The hub of a wafer prealigner's chuck joins three arms to the spindle; heights are from the spindle's 34 mm end face. That face has a 13.96 mm spigot, 1.5 mm high, and three M3 threads at radius 11, one opposite the widest arm and two at 90° to it. One arm, 9.96 mm wide, is held by M3 screws at radii 35 and 55. Two arms at 120° to it are 5.96 mm wide, with M2.5 screws at radii 25.5 and 43.5, and each butts outward of radius 52.7 on the hub, which sets its wafer pad's radius. All arm roots lie between heights 4 and 8.5. A 32.4 mm cap covers the middle from height 6.5, on three M3 screws at radius 12.3, one in line with each arm. Under the wide arm, a housing hangs on two M1.6 screws 30.5 mm out along it and 6.6 mm apart. The wafer lies at height 11.5. Each pad takes 4.2 N radially. The lift pushes with up to 57 N and carries about 1.5 kg, so a jam on its way down can put 72 N vertically on one pad, 150 mm out. 300 a year.

Three arms must lie at true angles and at one height, so their seats are channels cut in one piece in one setting. It is milled from 6061-T6 and anodised.

The hub is 8.5 mm thick, flush with the arms' tops and 3 mm under the wafer. The channels are 6 and 10 mm wide and 4.5 mm deep. They leave a 4 mm floor for the arm screws' threads and side walls of 1.3 and 2 mm that keep the arms straight.

The short lobes end square at radius 52.7. These faces locate the fixed pads, so an arm can be replaced by pushing it home. The long lobe runs to 68.5 mm to reach past the outer M3 screw.

A 14 mm bore centres the hub on the spigot, and the underside rests on the 34 mm face. A jam tips the hub about that face's edge, 17 mm beyond the axis, with 72 x 167 = 12 N m at worst, on the wide arm. The hub screws stand 17, 17 and 6 mm from that edge, so 12,000 / 40 = 300 N in each keeps the joint shut; a tightened M3 screw gives over 1000 N. The hub screws are sunk 3.2 mm, under the cap.

The model, in CadQuery:

```python
"""Spider."""

import math
import cadquery as cq

HUB_BORE = 14
SPIDER_Z, SPIDER_TOP_Z, CHANNEL_Z = 164, 172.5, 168
ARM_ANGLES = (210, 330)
LONG_LOBE, SHORT_LOBE = 68.5, 52.7
LONG_LOBE_W, LONG_LOBE_STRAIGHT, SHORT_LOBE_W, SPIDER_WAISTS, SPIDER_CHAMFER = 14, 54, 8.6, (21.3, 19.3), 1.9
CAP_D = 32.4
CAP_Z = 170.5
CAP_BOLT_R = 12.3
HOUSING_THREAD = (1.6, 4)
HUB_SCREWS = [(11, 0), (-11, 0), (0, -11)]
ARM_W = 6
ARM_ROOT = 21.5
ARM_SCREW_RS = (25.5, 43.5)
ARM_END_GAP = 1.3
GRIP_ARM_W = 10
GRIP_ARM_ROOT = 25
GRIP_ARM_SCREWS = [(0, 35), (0, 55)]
HOUSING_SCREWS, HOUSING_SUNK = [(-3.3, 30.5), (3.3, 30.5)], 2
CLEAR = {1.6: 1.8, 2: 2.4, 2.5: 2.9, 3: 3.4, 4: 4.5, 6: 6.6}
RECESS = {1.6: 3.3, 2: 4.2, 2.5: 4.8, 3: 6.3, 4: 8}
SUNK = {3: 3.2, 4: 4.2}


def swung(points, angle):
    c, s = math.cos(math.radians(angle)), math.sin(math.radians(angle))
    return [(x * c - y * s, x * s + y * c) for x, y in points]


def polar(r, angle):
    return swung([(r, 0)], angle)[0]


def circle_of(r, count, start=0):
    return [polar(r, start + k * 360 / count) for k in range(count)]


def level(z):
    return cq.Workplane("XY", origin=(0, 0, z))


CAP_SCREWS = circle_of(CAP_BOLT_R, 3, 90)

thick, floor = SPIDER_TOP_Z - SPIDER_Z, CHANNEL_Z - SPIDER_Z
cap_seat = CAP_Z - SPIDER_Z
upper, lower = swung([(SHORT_LOBE, SHORT_LOBE_W / 2), (SHORT_LOBE, -SHORT_LOBE_W / 2)], ARM_ANGLES[1])
flank = LONG_LOBE_W / 2
waist = polar(SPIDER_WAISTS[0], 30)

spider = (
    cq.Workplane("XY")
    .moveTo(-flank, LONG_LOBE)
    .lineTo(flank, LONG_LOBE)
    .lineTo(flank, LONG_LOBE_STRAIGHT)
    .threePointArc(waist, upper)
    .lineTo(*lower)
    .threePointArc((0, -SPIDER_WAISTS[1]), (-lower[0], lower[1]))
    .lineTo(-upper[0], upper[1])
    .threePointArc((-waist[0], waist[1]), (-flank, LONG_LOBE_STRAIGHT))
    .close()
    .extrude(thick)
    .faces(">Z")
    .edges("%CIRCLE or |Y")
    .chamfer(SPIDER_CHAMFER)
)
spider = (
    spider.copyWorkplane(level(cap_seat))
    .circle((CAP_D + 0.2) / 2)
    .cutBlind(thick - cap_seat)
    .copyWorkplane(level(thick))
    .hole(HUB_BORE)
    .copyWorkplane(level(floor))
    .pushPoints([(0, GRIP_ARM_ROOT + LONG_LOBE / 2)])
    .slot2D(LONG_LOBE, GRIP_ARM_W, 90)
    .cutBlind(thick - floor)
)
for angle in ARM_ANGLES:
    spider = (
        spider.copyWorkplane(level(floor))
        .pushPoints([polar(ARM_ROOT - ARM_END_GAP + SHORT_LOBE / 2, angle)])
        .slot2D(SHORT_LOBE, ARM_W, angle)
        .cutBlind(thick - floor)
        .copyWorkplane(level(floor))
        .pushPoints([polar(r, angle) for r in ARM_SCREW_RS])
        .hole(2.5)
    )
spider = (
    spider.copyWorkplane(level(thick))
    .pushPoints(GRIP_ARM_SCREWS + CAP_SCREWS)
    .hole(3)
    .copyWorkplane(level(cap_seat))
    .pushPoints(HUB_SCREWS)
    .cboreHole(CLEAR[3], RECESS[3], SUNK[3])
    .copyWorkplane(level(floor))
    .pushPoints(HOUSING_SCREWS)
    .cboreHole(CLEAR[HOUSING_THREAD[0]], RECESS[HOUSING_THREAD[0]], HOUSING_SUNK)  # under the grip arm
)

result = spider
```
